Origin: where a robot's roll axis (x, forward) meets its tilt axis (y); mm. The housing joins the forearm to the tilting hand and holds the tilt drive.

- Forearm at x = -335: a 104 spigot, 5 long, twelve 6.6 holes on a 122 circle, and a 5 dowel hole at y = 61.
- Hand: radius 58 about the tilt axis, y within ±48; from 76 out a nose 122 across, with a pad 36 wide on its +y side from 104 out, to y = 73. It swings ±120°.
- Tilt reducer: body 113 across; a flange with twelve M5 screws on a 125 circle seats at y = 74.
- Opposite, a bearing 120 across, from y = -58 to -71, free to slide.
- Tilt motor: 80 square, from y = 74 to -62, belted to the reducer at 200 centres, with 5 of adjustment.
- Forearm leads are plugged in from the -y side: two at the tilt motor, and two at sockets that stand on y = -74 at x = -130, z = ±22, each on two M4 screws 26 apart.
- A spacer with an M6 stud, 12 long, stands on the neck's +y side at x = -321 and carries the gripper's hose and lead.
- Covers close both sides against oil.
- Torque about the roll axis: 600 N m at peak.
- Keep within 180 wide and 160 high. Light; 300 a year.

The hand needs a fork and the motor needs a box, so the housing is a fork in front and a box behind, cast in one piece of A356 round one core. It is 176 wide and 154 high with walls of about 8.

The fork is open by 128 as far back as x = -125. That leaves the nose 3 on each side and, at 120° of tilt, 9 from the box. The pad reaches out past the opening, but it stays beyond the cheeks' edges, by 4 at 120°. Bosses round the tilt axis close in to y = ±51, 3 from the hand, and give depth for reducer and bearing. The roll torque loads each cheek with about 5 kN, which bends it to roughly 9 MPa at the fork's root.

Both tilt seats are finished in one set-up, because reducer and bearing must share a line. The bearing's seat has 1 spare behind the ring, so only the reducer sets the hand's place.

Each side has a bay 14 deep under its cover. One takes the reducer's flange and the motor's plate, and the belt runs beyond them inside the cover; the other takes the plugs. The window on the plug side is 12 longer, for fingers. Four M5 threads at the motor take its sliding plate.

The part in build123d (millimetres):

```python
"""Wrist housing. J5 is the tilt axis, the tilt body is the hand, and the cable side is -y."""

import math
from collections import namedtuple
from functools import cache
from build123d import *

FOREARM = 1070
LEAD_IN = 0.5
PIN, PIN_L, ZERO_DEPTH = 5, 12, 4  # the small dowels, and the seats for the pin gauge that zeroes an axis
PITCH = {3: 0.5, 4: 0.7, 5: 0.8, 6: 1, 8: 1.25, 10: 1.5, 12: 1.75, 16: 2, 20: 2.5}
TAP_DRILL = {3: 2.5, 4: 3.3, 5: 4.2, 6: 5, 8: 6.8, 10: 8.5, 12: 10.2, 16: 14, 20: 17.5}
SUNK_HEAD = 13.44  # ISO 10642 M6
SPOT_FACE = {4: 8, 5: 10, 6: 11, 8: 15, 10: 18, 12: 20, 20: 36}
Holes = namedtuple("Holes", "face spots d depth kind sink over fine", defaults=("plain", None, 0, None))
Holes.__doc__ = "A pattern of holes under a face whose z points out of the metal. kind: plain, blind, countersunk, reamed, tapped or tapped through; sink: a counterbore (d, depth); over: metal above the face; fine: a fine thread's pitch."


def ring(circle, count, start=0):
    return tuple((circle / 2 * math.cos(a := math.radians(start + 360 * k / count)), circle / 2 * math.sin(a)) for k in range(count))


def corners(x, y, at=(0, 0)):
    return tuple((at[0] + i * x, at[1] + j * y) for i, j in ((1, 1), (-1, 1), (-1, -1), (1, -1)))


def zero_seat(face):
    """One of the two pin seats that stand in line across a joint at its zero"""
    return Holes(face, ((0, 0),), PIN, ZERO_DEPTH, "reamed", over=3)


UP = Rot(0, 0, 0)
LEFT, RIGHT = Rot(-90, 0, 0), Rot(90, 0, 0)  # z along +y, -y
AHEAD, BACK = Rot(0, 90, 0), Rot(0, -90, 0)  # z along +x, -x
Reducer = namedtuple("Reducer", "name output barrel flange flange_from flange_to pilot_to length case_circle case_count case_screw out_circle out_count out_screw seat ratio")
TILT_GEAR = Reducer("J5 reducer", 80, 113, 138, 30, 42, 46, 46, 125, 12, 5, 58, 12, 6, 30, 120)
STOCK = 3  # on machined faces of castings
DRAFT = 1.5
COLLAR_D = 136
COLLAR_T = 14
FOREARM_END = 735
WRIST_PILOT = 104
WRIST_PILOT_L = 5
COLLAR_SPOTS = ring(122, 12, 15)
COLLAR_DOWEL = Holes(Pos(FOREARM_END, 0, 0) * AHEAD, ((0, 61),), PIN, COLLAR_T, "reamed")
LEADS = ((-1, 7), (1, 6))
WRIST_R, WRIST_HALF, WRIST_BACK, WRIST_CORNER, WRIST_WALL = 77, 88, -300, 36, 8
NECK_X, NECK_BORE = FOREARM_END - FOREARM, 88
FORK_GAP, FORK_CROTCH, FORK_BOSS_D, FORK_BOSS_Y = 64, -125, 144, 51
BAY_FLOOR, SIDE_BAY, SIDE_BAY_BACK, SIDE_BAY_D = 74, 112, -274, 140
BELT_CENTRES, MOTOR_WINDOW, MOTOR_WINDOW_X = 200, (102, 88), -205
HAND_WINDOW = 12  # on the cable side the window is that much longer, for the fingers on the J5 motor's plugs
TAIL_SCREWS = ((0, 13), (0, -13))
TAIL_SEATS = [Pos(-130, -BAY_FLOOR, 22 * side) * RIGHT for side, _ in LEADS]
TAIL_TAPS = [Holes(seat, TAIL_SCREWS, 4, 8.5, "tapped") for seat in TAIL_SEATS]
BEARING = (95, 120, 13)
BEARING_Y, BEARING_SEAT, BEARING_SHOULDER = -58, BEARING[1] + 0.02, 113  # the seat is H7: the outer ring slides in it
BEARING_FLOOR = -BEARING_Y - 1  # the reducer alone sets the tilt body's place along J5
J5_FRAME = Pos(0, BAY_FLOOR - TILT_GEAR.flange_from, 0) * LEFT
J5_SEAT = Pos(-BELT_CENTRES, BAY_FLOOR, 0) * LEFT
NECK_TAPS = Holes(Pos(NECK_X, 0, 0) * BACK, COLLAR_SPOTS, 6, 14, "tapped")
NECK_DOWEL = Holes(NECK_TAPS.face, COLLAR_DOWEL.spots, PIN, PIN_L / 2, "reamed")
SPACER_STUD = 12
NECK_SPACER_TAP = Holes(Pos(NECK_X + 14, COLLAR_D / 2, 0) * LEFT, ((0, 0),), 6, SPACER_STUD + 4, "tapped", (SPOT_FACE[8], 2), 2)
FORK_ZERO = zero_seat(Pos(0, FORK_GAP + 5, WRIST_R - 2))
J5_CASE_TAPS = Holes(J5_FRAME * Pos(0, 0, TILT_GEAR.flange_from), ring(TILT_GEAR.case_circle, TILT_GEAR.case_count, 15), TILT_GEAR.case_screw, 15, "tapped")
SLIDE_SPOTS = corners(58, 41, (-3, 0))
SLIDE_TAPS = Holes(J5_SEAT, SLIDE_SPOTS, 5, 10, "tapped through")
COVER_SPOTS = tuple((x, s * 65) for x in (-250, -160, -70) for s in (1, -1))
COVER_FACES = [Pos(0, WRIST_HALF, 0) * LEFT, Pos(0, -WRIST_HALF, 0) * RIGHT]
COVER_TAPS = [Holes(face, COVER_SPOTS, 5, 12, "tapped") for face in COVER_FACES]
FROM_BASE = (Align.CENTER, Align.CENTER, Align.MIN)
CUT = Mode.SUBTRACT


def rod(d, z0, z1, frame=UP, mode=Mode.ADD, spots=((0, 0),)):
    """A cylinder along the frame's z."""
    with Locations(*[frame * Pos(x, y, min(z0, z1)) for x, y in spots]):
        Cylinder(d / 2, abs(z1 - z0), align=FROM_BASE, mode=mode)


def cone(d0, z0, d1, z1, frame=UP, mode=Mode.ADD, spots=((0, 0),)):
    (z0, d0), (z1, d1) = sorted(((z0, d0), (z1, d1)))
    with Locations(*[frame * Pos(x, y, z0) for x, y in spots]):
        Cone(d0 / 2, d1 / 2, z1 - z0, align=FROM_BASE, mode=mode)


def block(x, y, z, frame=UP, mode=Mode.ADD):
    """A box between (from, to) on each axis; a single size is centred."""
    x, y, z = (sorted(v) if isinstance(v, tuple) else (-v / 2, v / 2) for v in (x, y, z))
    with Locations(frame * Pos(x[0], y[0], z[0])):
        Box(x[1] - x[0], y[1] - y[0], z[1] - z[0], align=(Align.MIN,) * 3, mode=mode)


def slab(w, h, r, z0, z1, frame=UP, mode=Mode.ADD, draft=0):
    """A rounded rectangle from z0 to z1, narrowing that way by the draft."""
    inset = abs(z1 - z0) * math.tan(math.radians(draft))
    with BuildSketch(Plane(frame * Pos(0, 0, z0))) as first:
        RectangleRounded(w, h, r)
    if not draft:
        return extrude(first.sketch, amount=z1 - z0, mode=mode)
    with BuildSketch(Plane(frame * Pos(0, 0, z1))) as last:
        RectangleRounded(w - 2 * inset, h - 2 * inset, r - inset)
    return loft([first.sketch, last.sketch], ruled=True, mode=mode)


def turned(outline, frame=UP, mode=Mode.ADD):
    """Revolves an outline of (diameter, z) about the frame's z."""
    with BuildSketch(Plane(frame * RIGHT)) as half:
        with BuildLine():
            Polyline(*[(d / 2, z) for d, z in outline], close=True)
        make_face()
    revolve(half.sketch, Axis(frame), mode=mode)


def bore(d, mouth, floor, frame=UP):
    """A machined bore with a lead-in at its mouth."""
    way = math.copysign(1, floor - mouth)
    turned([(0, mouth), (d + 2 * LEAD_IN, mouth), (d, mouth + way * LEAD_IN), (d, floor), (0, floor)], frame, CUT)


def drill_depth(holes):
    """A blind thread is drilled three pitches deeper."""
    return holes.depth + (3 * PITCH[holes.d] if holes.kind == "tapped" else 0)


def drilled(*patterns):
    for holes in patterns:
        rod(holes.d, holes.over, -holes.depth, holes.face, CUT, holes.spots)
        if holes.kind == "tapped":
            rod(TAP_DRILL[holes.d], -holes.depth, -drill_depth(holes), holes.face, CUT, holes.spots)
        if holes.kind == "blind":
            cone(holes.d, -holes.depth, 0, -holes.depth - 0.3 * holes.d, holes.face, CUT, holes.spots)
        if holes.kind == "countersunk":
            cone(SUNK_HEAD + 2 * holes.over, holes.over, holes.d, (holes.d - SUNK_HEAD) / 2, holes.face, CUT, holes.spots)
        if holes.sink:
            rod(holes.sink[0], holes.over, -holes.sink[1], holes.face, CUT, holes.spots)


def wrist_side(frame, inset):
    """The wrist seen along J5: round in front, square with round corners behind."""
    r, back, corner = WRIST_R - inset, WRIST_BACK + inset, max(WRIST_CORNER - inset / 2, 4)
    with BuildSketch(Plane(frame)) as side:
        with BuildLine():
            ThreePointArc((0, -r), (r, 0), (0, r))
            FilletPolyline((0, r), (back, r), (back, -r), (0, -r), radius=corner)
        make_face()
    return side.sketch


def side_bay(frame, inset, z0, z1, mode=CUT):
    """The shallow room under a wrist cover."""
    rod(SIDE_BAY_D - 2 * inset, z0, z1, frame, mode)
    slab(-SIDE_BAY_BACK - inset, SIDE_BAY - 2 * inset, 12, z0, z1, frame * Pos((SIDE_BAY_BACK + inset) / 2, 0, 0), mode)


@cache
def wrist_skin():
    with BuildPart() as skin:
        half = WRIST_HALF + STOCK
        lean = half * math.tan(math.radians(DRAFT))
        loft([wrist_side(Pos(0, y, 0) * RIGHT, inset) for y, inset in ((-half, lean), (0, 0), (half, lean))], ruled=True)
        turned([(0, NECK_X - STOCK - 2), (COLLAR_D, NECK_X - STOCK), (COLLAR_D, NECK_X + 20), (COLLAR_D + 12, WRIST_BACK + 6), (COLLAR_D + 12, WRIST_BACK + 36), (0, WRIST_BACK + 36)], AHEAD)
    return skin.part


@cache
def wrist_room():
    """The fork's gap, the motor's bay with a window to each side, and the way from the neck."""
    with BuildPart() as room:
        slab(300, 2 * FORK_GAP, 20, -WRIST_R - 10, WRIST_R + 10, Pos(FORK_CROTCH + 150, 0, 0))
        for side in (LEFT, RIGHT):
            cone(FORK_BOSS_D + 6, FORK_GAP + 1, FORK_BOSS_D - 2, FORK_BOSS_Y, side, CUT)
        front, back = FORK_CROTCH - WRIST_WALL - 2, WRIST_BACK + 14
        slab(front - back, 2 * (WRIST_R - 2 - WRIST_WALL), 14, -FORK_GAP, FORK_GAP, Pos((front + back) / 2, 0, 0) * RIGHT)
        slab(*MOTOR_WINDOW, 8, -WRIST_HALF, WRIST_HALF, Pos(MOTOR_WINDOW_X, 0, 0) * RIGHT)
        slab(*MOTOR_WINDOW, 8, 0, WRIST_HALF, Pos(MOTOR_WINDOW_X - HAND_WINDOW, 0, 0) * RIGHT)
        rod(TILT_GEAR.barrel - 2 * STOCK, -WRIST_HALF, WRIST_HALF, RIGHT)
        for side in (LEFT, RIGHT):
            side_bay(side, STOCK, BAY_FLOOR + STOCK, WRIST_HALF + STOCK + 1, Mode.ADD)
        rod(NECK_BORE, NECK_X - 10, WRIST_BACK + 20, AHEAD)
    return room.part


@cache
def make_wrist_housing():
    with BuildPart() as wrist:
        add(wrist_skin())
        add(wrist_room(), mode=CUT)
        for side in (LEFT, RIGHT):
            block(800, 200, (WRIST_HALF, WRIST_HALF + 2 * STOCK), side, CUT)
            side_bay(side, 0, BAY_FLOOR, WRIST_HALF)
        rod(2 * COLLAR_D, NECK_X - 10, NECK_X, AHEAD, CUT)
        bore(WRIST_PILOT, NECK_X, NECK_X + WRIST_PILOT_L + 1, AHEAD)
        bore(TILT_GEAR.barrel, BAY_FLOOR, FORK_BOSS_Y - 1, LEFT)
        bore(BEARING_SEAT, BAY_FLOOR, BEARING_FLOOR, RIGHT)
        rod(BEARING_SHOULDER, FORK_BOSS_Y - 1, BAY_FLOOR, RIGHT, CUT)
        drilled(NECK_TAPS, NECK_DOWEL, NECK_SPACER_TAP, FORK_ZERO, J5_CASE_TAPS, SLIDE_TAPS, *COVER_TAPS, *TAIL_TAPS)
    return wrist.part


result = make_wrist_housing()
```
